In a linear axis the motor sits behind a cast bracket and must come off and go back without alignment. Design the piece between the two.

Lengths are from the bracket's rear face, heights from the machine's seat. The screw's axis is at 31 mm.
- Bracket: a bore of 27 mm, 9.5 mm deep, on the axis; a 3 mm dowel, 4 mm proud, 12 mm to the right, seen from the front, at 7.5 mm height; one hole for an M3 screw from the front, in the middle at 64 mm.
- Motor: 0.7 kg, 1.2 N m. Its face is at 37 mm, with a 38.1 mm pilot 1.6 mm high and four M4 screws on a 47.14 mm square.
- A 20 mm coupling turns inside. It starts to mesh 6.5 mm before the seat is reached.
- A tubular cover, 60 mm wide and reaching from 0.5 to 75 mm height, with a 1.4 mm wall, butts on at 5 mm. Above 50 mm its flanks bow in, to 54.4 mm width at the top. Two M3 bolts pull it on, at ±24 mm and 64 mm height, each in a port 6.4 mm high that stands in from the flank to 20.8 mm from the middle.

Needed yearly: 6,000.

A plate, a barrel and four posts in one hollow piece, 6,000 times a year: that is a die casting, milled from both ends.

Alignment comes from two machined fits. A 26.96 mm spigot enters the bracket, and a 38.15 mm seat takes the motor's pilot. The spigot is 9 mm long, so it is guided before the coupling meshes at 6.5 mm. The dowel's hole, 3.2 mm, stops rotation. At 26 mm from the axis it bears only 1.2 / 0.026 = 46 N.

A 43 mm barrel with four 8 mm bosses carries the motor 37 mm out, and 3.2 mm ribs tie the bosses to the barrel. The bosses are tapped M4 from the motor's side. The way through the spigot is about 22 mm wide and clears the coupling.

The plate is 5 mm thick at its edge and cored to 3 mm, except round the two M3 threads, which need the full depth. A lip 3 mm high centres the cover with 0.15 mm of play. A boss behind the plate takes the M3 screw from the front.

The part in CadQuery (millimetres):

```python
"""Motor flange."""

import math
import cadquery as cq

AXIS_Z = 31
TOP_R = 3
CLEAR_Z = 0.5  # only the base stands on the seat
BASE_L = 650
CAST_STOCK = 0.4
CAST_R = 0.8
DRAFT_OUT = 1.5
DRAFT_IN = 3
UNIT_W, UNIT_TOP_W, UNIT_BOW_Z, UNIT_TOP_Z, UNIT_FOOT_R = 60, 54.4, 50, 75, 2
BRACKET_L = 27
ARCH_Z = 64
NOSE_L = 7.2
SPIGOT_D = 27
SPIGOT_L = 9
UNIT_DOWEL_X, UNIT_DOWEL_Z, UNIT_DOWEL_HOLE = 12, 7.5, 3.2  # it clocks the motor unit
RETAINER_SPIGOT = 2.4
RETAINER_GAP = 0.7
BEARING_Y = RETAINER_SPIGOT - RETAINER_GAP - NOSE_L
JOURNAL_L = 29
DRIVE_L = 9.5
HUB_GAP = 8
HUB_WEB = 1
MOTOR_PITCH = 47.14
MOTOR_PILOT = 38.1
MOTOR_SHAFT_L = 21
MOTOR_SCREWS = [(x * MOTOR_PITCH / 2, z * MOTOR_PITCH / 2) for x in (-1, 1) for z in (-1, 1)]
MOTOR_THREAD, MOTOR_DRILL, TOP_THREAD, TOP_DRILL = 8.5, 11, 7, 8.5
PLATE_T, PLATE_FLOOR, ADAPTER_D, ADAPTER_BORE, PILOT_DEEP = 5, 3, 43, 22, 3
LIP_T, LIP_L, LIP_PLAY = 1.6, 3, 0.15
SLEEVE_T = 1.4
TIE_SCREWS = [(-24, 64), (24, 64)]  # through the cover into the motor flange
PORT_D = 6.4
HUB_Y = BASE_L + BEARING_Y + JOURNAL_L + DRIVE_L + HUB_WEB
ADAPTER_Y = BASE_L + BRACKET_L
MOTOR_Y = HUB_Y + HUB_GAP + HUB_WEB + MOTOR_SHAFT_L
ADAPTER_L = MOTOR_Y - ADAPTER_Y
TAP_DRILL = {2: 1.6, 2.5: 2.05, 3: 2.5, 4: 3.3, 5: 4.2}


def front(y, z=0):
    """A plane across the axis that faces the front end; its own y is up."""
    return cq.Workplane("XZ", origin=(0, y, z))


def rear(y, z=0):
    """A plane across the axis that faces the motor end; its own y is up."""
    return cq.Workplane(cq.Plane(origin=(0, y, z), xDir=(-1, 0, 0), normal=(0, 1, 0)))


def drafted(plane, outline, length, taper, mouth=None):
    """A loft from an outline on the plane to the same outline drawn in by the draft."""
    end = outline.offset2D(-length * math.tan(math.radians(taper)), "intersection")[0]
    end = end.moved(cq.Location(cq.Vector(0, 0, length)))
    place = plane.plane.location
    return cq.Workplane(obj=cq.Solid.makeLoft([(mouth or outline).moved(place), end.moved(place)]))


def bezier_corner(outline, corner):
    """The outline with the round nearest to the corner drawn as a Bezier curve."""
    edges = sorted(outline.Edges(), key=lambda e: (e.Center() - corner).Length)
    start, end = edges[0].startPoint(), edges[0].endPoint()
    k = 4 / 3 * (math.sqrt(2) - 1)
    curve = cq.Edge.makeBezier([start, start + (corner - start) * k, end + (corner - end) * k, end])
    return cq.Wire.assembleEdges([curve if e is edges[0] else e for e in edges])


def boss(plane, points, d, high, angle):
    """A drafted round that is d across at its plane and narrows as it goes down from there, or widens if the angle is negative."""
    cone = cq.Solid.makeCone(
        d / 2 - high * math.tan(math.radians(angle)), d / 2, high, cq.Vector(0, 0, -high), cq.Vector(0, 0, 1)
    ).rotate(cq.Vector(0, 0, 0), cq.Vector(0, 0, 1), 90)
    return plane.pushPoints(points).eachpoint(lambda loc: cone.moved(loc), True)


def inside_corners(part):
    """The edges at which two faces meet in a hollow."""
    solid = part.solids().val()
    corners = []
    for edge in solid.Edges():
        middle = edge.positionAt(0.5)
        n = [face.normalAt(middle) for face in edge.ancestors(solid, "Face").Faces()]
        if n[0].dot(n[-1]) < 0.95 and solid.isInside(middle + (n[0] - n[-1]) * 0.05):
            corners.append(edge)
    return corners


def bowed(width, top_width, bottom, bow, top, top_r, foot_r):
    """The outline of the motor unit: upright flanks that bow inwards at the top."""
    x, top_x = width / 2, top_width / 2
    r = ((x - top_x) ** 2 + (top - bow) ** 2) / (2 * (x - top_x))
    half = math.asin((top - bow) / r) / 2
    mid_x, mid_y = x - r + r * math.cos(half), bow + r * math.sin(half)
    outline = (
        cq.Workplane("XY")
        .moveTo(-x, bottom)
        .lineTo(x, bottom)
        .lineTo(x, bow)
        .threePointArc((mid_x, mid_y), (top_x, top))
        .lineTo(-top_x, top)
        .threePointArc((-mid_x, mid_y), (-x, bow))
        .close()
        .val()
    )
    return (
        cq.Sketch()
        .face(outline)
        .vertices(">Y")
        .fillet(top_r)
        .reset()
        .vertices("<Y")
        .fillet(foot_r)
        .reset()
    )


def unit_outline(inset=0, bottom=CLEAR_Z, least_foot_r=1):
    return bowed(
        UNIT_W - 2 * inset,
        UNIT_TOP_W - 2 * inset,
        bottom + inset,
        UNIT_BOW_Z,
        UNIT_TOP_Z - inset,
        max(TOP_R - inset, 1.2),
        max(UNIT_FOOT_R - inset, least_foot_r),
    )


# Where the motor cover's two screw ports stand in from its flanks.
PORTS = [(x + math.copysign(5, x), z) for x, z in TIE_SCREWS]


def motor_flange_casting():
    """y = 0 is the face that seats on the rear bracket."""
    back = ADAPTER_L + CAST_STOCK
    high = back - PLATE_FLOOR
    plate = unit_outline().faces().val().outerWire()
    casting = drafted(front(PLATE_T), plate, PLATE_T + CAST_STOCK, 1)
    lip = unit_outline(SLEEVE_T + LIP_PLAY).faces().val().outerWire()
    casting = casting.union(drafted(rear(PLATE_T), lip, LIP_L, 2))

    # cored out, but for the tie bolts' threads
    pad_w, pad_h = PORT_D + 14.4, UNIT_TOP_Z - UNIT_BOW_Z - 5
    pad = cq.Workplane("XY").rect(pad_w, pad_h).val()
    pad = pad.fillet2D(3, pad.Vertices())
    hollow = (
        unit_outline(SLEEVE_T + LIP_PLAY + LIP_T, least_foot_r=5)
        .push(PORTS)
        .face(pad, mode="s")
        .reset()
        .faces()
        .val()
        .outerWire()
    )
    mouth = bezier_corner(hollow, cq.Vector(PORTS[0][0] + pad_w / 2, PORTS[0][1] - pad_h / 2, 0))
    casting = casting.cut(
        drafted(front(PLATE_T + LIP_L), hollow, LIP_L + PLATE_T - PLATE_FLOOR, DRAFT_IN, mouth)
    )

    casting = casting.union(boss(rear(back, AXIS_Z), [(0, 0)], ADAPTER_D, high, -DRAFT_OUT))
    casting = casting.union(boss(rear(back, AXIS_Z), MOTOR_SCREWS, 8, high, -1))
    rib = cq.Workplane("XY").rect(MOTOR_PITCH * math.sqrt(2), 3.2).val()
    for angle in (45, 135):  # ribs from the barrel to the four bosses
        casting = casting.union(
            drafted(rear(PLATE_FLOOR, AXIS_Z).transformed(rotate=(0, 0, angle)), rib, high, 1)
        )
    casting = casting.union(boss(rear(TOP_DRILL + 3, ARCH_Z), [(0, 0)], 7, TOP_DRILL + 3 - PLATE_FLOOR, -2))

    # the cover's seat stays sharp
    corners = [e for e in inside_corners(casting) if abs(e.Center().y - PLATE_T) > 0.01]
    casting = casting.newObject(corners).fillet(0.5)

    port_d = PORT_D + 2 * 0.6
    casting = casting.cut(
        front(PLATE_T + LIP_L).pushPoints(PORTS).slot2D(10 + port_d, port_d).extrude(LIP_L, taper=DRAFT_IN)
    )
    nose = front(-SPIGOT_L - CAST_STOCK, AXIS_Z)
    casting = casting.union(boss(nose, [(0, 0)], SPIGOT_D + 2 * CAST_STOCK, SPIGOT_L, -DRAFT_OUT))
    casting = casting.cut(
        boss(nose, [(0, 0)], ADAPTER_BORE + 1, SPIGOT_L + CAST_STOCK + PLATE_FLOOR, DRAFT_IN)
    )
    core = boss(rear(back, AXIS_Z), [(0, 0)], MOTOR_PILOT - 2 * CAST_STOCK, high, 2).edges("<Y").fillet(CAST_R)
    return casting.cut(core)


flange = motor_flange_casting().cut(rear(ADAPTER_L).rect(4 * UNIT_W, 4 * UNIT_TOP_Z).extrude(SPIGOT_L))

# the seat is faced and the spigot cut to size
spigot = (
    front(0, AXIS_Z)
    .circle(SPIGOT_D / 2 - 0.02)
    .extrude(SPIGOT_L)
    .faces("<Y")
    .edges()
    .chamfer(0.5)
)
flange = flange.cut(front(0, AXIS_Z).rect(2 * UNIT_W, 2 * UNIT_TOP_Z).extrude(2 * SPIGOT_L).cut(spigot))

flange = (
    flange.copyWorkplane(front(0))
    .pushPoints([(UNIT_DOWEL_X, UNIT_DOWEL_Z)])
    .cskHole(UNIT_DOWEL_HOLE, UNIT_DOWEL_HOLE + 2 * 0.4, 90, PLATE_FLOOR)
    .pushPoints(TIE_SCREWS)
    .hole(3, PLATE_T)
    .pushPoints([(0, ARCH_Z)])
    .hole(3, TOP_THREAD)
    .pushPoints([(0, ARCH_Z)])
    .hole(TAP_DRILL[3], TOP_DRILL)
)
flange = (
    flange.copyWorkplane(rear(ADAPTER_L, AXIS_Z))
    .pushPoints([(0, 0)])
    .cskHole(MOTOR_PILOT + 0.05, MOTOR_PILOT + 0.05 + 2 * 0.5, 90, PILOT_DEEP)  # NEMA 23 pilot
    .pushPoints(MOTOR_SCREWS)
    .hole(4, MOTOR_THREAD)
    .pushPoints(MOTOR_SCREWS)
    .hole(TAP_DRILL[4], MOTOR_DRILL)
)

result = flange
```
